In the matching network of a plasma cleaner, a series capacitor must be connected to a coil. At full power the link carries 11 A at 13.56 MHz.

From the capacitor's M4 thread, the coil's M4 fixing lies 31 mm to the right and 33.5 mm to the front. Both seats are flat, face up and lie 25 mm above the earthed base plate. The capacitor's lug is 12 mm wide. At the coil's end the link is clamped between a ceramic post 14 mm across and a brass terminal 16 mm across flats.

The link must add little resistance and keep its place when the coil is adjusted. Air in the box is warm and dry. One is fitted per machine, 150 a year.

The two seats are level, so the shortest link is also the simplest: a straight flat strip, 45.6 mm between hole centres. It is 1 mm copper, cut flat and silvered.

I make it 12 wide, the same as the capacitor's lug, with full round ends. High-frequency current keeps to the surface, so width helps more than thickness. With 26 mm of perimeter the strip has under 2 milliohms and loses about 0.2 W at 11 A.

The 4.5 holes clear M4 screws and allow for small errors in the spacing of the two seats. Each leaves 3.75 mm of metal round it to be clamped. At 1 mm thick the strip is stiff enough over this length to need no support, and the round ends leave no sharp corners on a part at high voltage.

CAD program (build123d, mm):

```python
"""Tune strap."""

from build123d import *

BOTH = (-1, 1)
CUT = Mode.SUBTRACT
CLEARANCE = {3: 3.4, 4: 4.5, 5: 5.5, 6: 6.6}
VARICAP_X = 48
VARICAP_Y = 230
LUG_X, LUG_Y = 22, 72
STRAP_W = 12
STRAP_T = 1
COIL_X = 5
COIL_Y = 92
COIL_R = 32.5
COIL_TURNS = 6.5
COIL_PITCH = 10
COIL_ENDS = [(COIL_X, COIL_Y + COIL_R), (COIL_X + COIL_TURNS * COIL_PITCH, COIL_Y - COIL_R)]
TUNE_ROTOR, TUNE_STATOR, LOAD_ROTOR, LOAD_STATOR = [(i * VARICAP_X + j * LUG_X, VARICAP_Y - LUG_Y) for i in BOTH for j in BOTH]


def flat_strap(*eyes, t=STRAP_T):
    """Copper strip from the first eye, which is its origin, to the last."""
    points = [Vector(p) - Vector(eyes[0]) for p in eyes]
    with BuildPart() as strap:
        with BuildSketch():
            SlotCenterPoint(points[-1] / 2, points[-1], STRAP_W)
            with Locations(*points):
                Circle(CLEARANCE[4] / 2, mode=CUT)
        extrude(amount=t)
    return strap.part


result = flat_strap(TUNE_STATOR, COIL_ENDS[0])
```
